We need the hull of a small underwater camera, good for 60 m of sea (6 bar) and weeks at a time, 40 a year.

Its front face is the datum; the rear face lies 190 mm behind. At the front sits a window carrier, 44.8 mm in diameter and 12 mm long. It must end flush with the face, and it hands the sea's load on the window to the hull. At the rear a closing ring enters with a spigot of the same size, and its flange must seat on the end face. Both carry two O-rings of 1.5 mm cord in grooves of 42.6 mm diameter, 2.5 to 4.5 and 8.5 to 10.5 mm from the hull's ends, to be squeezed by 20%.

Six M2.5 screws on a 50 mm circle hold each end and reach 5.5 mm in. Electronics of 42.4 mm diameter slide through from the rear. One or two rubber-lined bands hold the hull outside.

A squeeze of 20% leaves 1.2 mm for the cord, so the seats are bored to 42.6 + 2.4 = 45 mm. Between them the bore is 43 mm, which passes the electronics and leaves a shoulder for the window carrier. The front seat is exactly 12 mm deep; the rear one is 12.5, so the spigot can't bottom before the flange seats.

The screws set the outside. On a 50 mm circle, a diameter of 55 mm leaves 1.25 mm of metal on each side of the holes, behind the chamfers. Pressure needs far less: 0.6 × 27.5 / 5 = 3.3 MPa.

The holes are drilled 7.7 mm deep and so end before the inner O-ring. Water that gets through a thin wall there still meets a seal.

The hull is turned from drawn 6061 tube and hard-anodised against the sea. Each seat opens with a slow ramp, so the O-rings aren't cut on the way in.

The model, in FreeCAD:

```python
"""Camera tube."""

from math import cos, radians, sin

import FreeCAD as App
import Part
from FreeCAD import Vector

CAM_D, CAM_L = 55, 226
CAM_BORE = 43
SEAL_BORE = 45
SPIGOT_ROOM = 0.5
FRONT_RING_L, REAR_RING_L, SPIGOT_L = 9, 14, 12
LEAD_IN = 0.6
EDGE_BREAK = 0.4
RAMP = 2  # a bore that a seal enters narrows by 1 in 2
END_PCD = 50
END_SCREWS = 6
END_SCREW_D = 2.5
END_DRILL_DEPTH = 7.7
PLUG_T = 3
GRIP_H = 10
REAR_AT = CAM_L - GRIP_H - PLUG_T - REAR_RING_L
CAM_TUBE_L = REAR_AT - FRONT_RING_L


def ring_of(diameter, count, start=90):
    return [(diameter / 2 * cos(radians(start + 360 * k / count)), diameter / 2 * sin(radians(start + 360 * k / count))) for k in range(count)]


END_HOLES = ring_of(END_PCD, END_SCREWS)


def rims(part, radius, *heights):
    return [e for e in part.Edges if isinstance(e.Curve, Part.Circle) and abs(e.Curve.Radius - radius) < 0.01 and any(abs(e.Curve.Center.z - z) < 0.01 for z in heights)]


def seal_ramp(bore, size, z, way):
    """The lead-in of a bore whose mouth lies at that height, and which runs that way along z."""
    return Part.makeCone(bore / 2 + size, bore / 2, RAMP * size, Vector(0, 0, z), Vector(0, 0, way))


tube = Part.makeCylinder(CAM_D / 2, CAM_TUBE_L)
tube = tube.cut(Part.makeCylinder(CAM_BORE / 2, CAM_TUBE_L))
tube = tube.cut(Part.makeCylinder(SEAL_BORE / 2, SPIGOT_L))
rear_bore_l = SPIGOT_L + SPIGOT_ROOM
tube = tube.cut(Part.makeCylinder(SEAL_BORE / 2, rear_bore_l, Vector(0, 0, CAM_TUBE_L - rear_bore_l)))
tube = tube.makeChamfer(EDGE_BREAK, rims(tube, CAM_D / 2, 0, CAM_TUBE_L))
for z, way in ((0, 1), (CAM_TUBE_L, -1)):
    tube = tube.cut(seal_ramp(SEAL_BORE, LEAD_IN, z, way))
    for x, y in END_HOLES:
        tube = tube.cut(Part.makeCylinder(END_SCREW_D / 2, END_DRILL_DEPTH, Vector(x, y, z), Vector(0, 0, way)))

result = tube
Part.show(result)
```
